Background: in a drone's outrunner motor this part joins the fixed windings and the shaft's bearings to the arm.

- Datum: the arm's mounting face, z = 0, on the rotor axis, mm.
- The mount has a recess of 52 diameter, 2.5 deep, and four M6 threads on a 48 x 48 square. The screws' heads are 10 across and are reached from above.
- The stator's bore is 48; it sits from z = 22 to 52. Its windings hang down to z = 15, outside radius 45.
- Two 6004 bearings (20 x 42 x 12) carry the shaft, at z = 7 to 19 and 42 to 54. The shaft has a shoulder above the upper one and a ring below the lower one.
- Thrust is up to 579 N in either direction; torque is up to 32 N m.
- Outdoors, warm from the windings.
- 960 a year.

All the fits share one axis, so I turn the part from 6061-T6, which also leads the stator's heat down to the arm.

A shoulder of 37 mm bore separates the two bearing seats. Each bearing slides in from its own end against it, so thrust either way ends on solid metal. The seats are 42.02 mm, for retaining compound. Round the upper one 3 mm of wall remains inside the stator.

The stator slides on to a 47.95 mm stem and rests on a 54 mm collar at z = 22, where it is bonded. Below, a flange of 84 mm diameter and 6 mm thickness stays inside the windings' radius. Its four 6.6 mm holes lie 33.9 mm out, so a 10 mm screw head clears the collar by 1.9 mm. At 32 N m each screw position carries about 240 N.

A 51.9 mm pilot, 2 mm high, centres the motor without touching the bottom of the recess.

The model, in FreeCAD:

```python
"""Stator carrier. Heights here are taken from the arm's axis: the mounting face, z = 0 in the brief, lies at z = 34."""

import FreeCAD as App
import Part
from FreeCAD import Vector

CLEAR = {3: 3.4, 4: 4.5, 5: 5.5, 6: 6.6, 8: 9}  # clearance holes, ISO 273 medium
TABLE_Z = 34
MOTOR_SCREWS = [(x, y) for x in (-24, 24) for y in (-24, 24)]
FLANGE_D, FLANGE_T, STEM_D, STEM_TOP = 84, 6, 48, 88
PILOT_D, PILOT_H, PILOT_PLAY = 52, 2, 0.1  # the carrier centres in its mount
BEARING_D = 42
BEARING_W = 12
BEARING_PLAY = 0.02
BEARING_Z = (41, STEM_TOP - BEARING_W)
STATOR_Z = 56


def outline(corners):
    """A face in the XZ plane through corners (u, v), or (u, v, radius) where a square one is rounded."""
    points = [Vector(c[0], 0, c[1]) for c in corners]
    bends = []
    for i, corner in enumerate(points):
        if len(corners[i]) == 3:
            radius = corners[i][2]
            start = corner + (points[i - 1] - corner).normalize() * radius
            end = corner + (points[(i + 1) % len(points)] - corner).normalize() * radius
            centre = start + end - corner
            middle = centre + (corner - centre).normalize() * radius
            bends.append((start, middle, end))
        else:
            bends.append((corner,))
    edges = []
    for i, bend in enumerate(bends):
        edges.append(Part.LineSegment(bends[i - 1][-1], bend[0]).toShape())
        if len(bend) == 3:
            edges.append(Part.Arc(*bend).toShape())
    return Part.Face(Part.Wire(edges))


def spin(corners):
    """A body of revolution about z, from corners (radius, z)."""
    return outline(corners).revolve(Vector(0, 0, 0), Vector(0, 0, 1), 360)


def posts(d, places, z0, z1):
    return [Part.makeCylinder(d / 2, abs(z1 - z0), Vector(x, y, min(z0, z1))) for x, y in places]


def carrier_profile():
    seat, bore, top, low = (BEARING_D + BEARING_PLAY) / 2, BEARING_D / 2 - 2.5, TABLE_Z + FLANGE_T, TABLE_Z - PILOT_H
    stem, pilot, collar = (STEM_D - 0.05) / 2, (PILOT_D - PILOT_PLAY) / 2, STEM_D / 2 + 3  # the stator is bonded on the stem, against its collar
    outside = [(pilot - 0.5, low), (pilot, low + 0.5), (pilot, TABLE_Z), (FLANGE_D / 2 - 0.5, TABLE_Z), (FLANGE_D / 2, TABLE_Z + 0.5), (FLANGE_D / 2, top), (collar, top, 0.4), (collar, STATOR_Z), (stem, STATOR_Z),
               (stem, STEM_TOP - 0.5), (stem - 0.5, STEM_TOP)]
    inside = [(seat + 0.5, STEM_TOP), (seat, STEM_TOP - 0.5), (seat, BEARING_Z[1]), (bore, BEARING_Z[1]), (bore, BEARING_Z[0] + BEARING_W), (seat, BEARING_Z[0] + BEARING_W), (seat, low + 0.5), (seat + 0.5, low)]
    return outside, inside


outside, inside = carrier_profile()
carrier = spin(outside + inside)
carrier = carrier.cut(posts(CLEAR[6], MOTOR_SCREWS, TABLE_Z, STATOR_Z))

result = carrier
Part.show(result)
```
